Three times on each rover, a swinging hub has to be kept on its fixed pivot and closed against dust; three of these covers are needed a year. Measured from the pivot's end face, the pivot has a 30 mm bore and four M5 threads on a 40 mm circle. The hub's bronze bush flange, 50 to 66 mm across, rubs against the cover with 0.5 mm of end play. A 4 mm thick felt ring, 92 to 99 mm across, lies on the hub's face 3 to 3.5 mm below the cover and must be squeezed by it. On a side slope the hub can push outward with 1,200 N while it turns through ±20°.

The felt sets the diameter. A 100 mm disc covers all of the 99 mm ring and presses it from 4 mm to 3.5 or less. The same flat face is the thrust face for the bush flange, so it is turned in one cut.

A spigot 29.8 mm across and 3 mm long centres the disc in the pivot's bore. The thrust acts about 9 mm outside the screw circle. Spread round that circle, 1,200 × 9 / (π × 40) gives 86 N mm per mm, and a 6 mm plate then sees about 14 MPa. Each M5 screw takes 300 N plus some prying.

I turn it from 7075-T6, which is light and gives the bronze flange a hard face. The middle is closed to keep dust out. The program can also cut a 20 mm hole through the middle for cables and a 10.1 mm hole for an angle sensor 39.5 mm from the axis, but both lie inside the felt ring and would let dust in behind it. `bogie = False` leaves out both holes. The outer rim has a 2 mm chamfer.

The model, in CadQuery:

```python
"""Pivot cap; z = 0 is its face on the pivot's end. If bogie is true, it also gets a middle bore for cables and a hole for an angle sensor."""

import cadquery as cq

CLEARANCE = {3: 3.4, 4: 4.5, 5: 5.5, 6: 6.6, 8: 9.0}
PIVOT_D = 50
PIVOT_BORE = 30
PIVOT_HUB_D = 100
CAP_T = 6
STOP_R = 39.5
SENSOR_D = 10

bogie = False  # either hole would let dust in behind the felt

cap = (
    cq.Workplane("XY")
    .circle(PIVOT_HUB_D / 2)
    .extrude(CAP_T)
    .faces(">Z").edges().chamfer(2)
    .faces("<Z").edges().chamfer(0.5)
)

# spigot in the pivot's bore
cap = (
    cap.faces("<Z").workplane()
    .circle((PIVOT_BORE - 0.2) / 2)
    .extrude(3)
    .faces("<Z").edges().chamfer(0.5)
)

if bogie:
    cap = cap.faces(">Z").workplane().hole(20)
    cap = cap.faces("<Z or >Z").edges(cq.selectors.RadiusNthSelector(0)).chamfer(1)
    cap = cap.faces(">Z").workplane(origin=(0, 0, CAP_T)).pushPoints([(STOP_R, 0)]).hole(SENSOR_D + 0.1)

# M5 cap screws
cap = (
    cap.faces(">Z").workplane(origin=(0, 0, CAP_T))
    .polarArray((PIVOT_D + PIVOT_BORE) / 4, 45, 360, 4)
    .hole(CLEARANCE[5])
)

result = cap
```
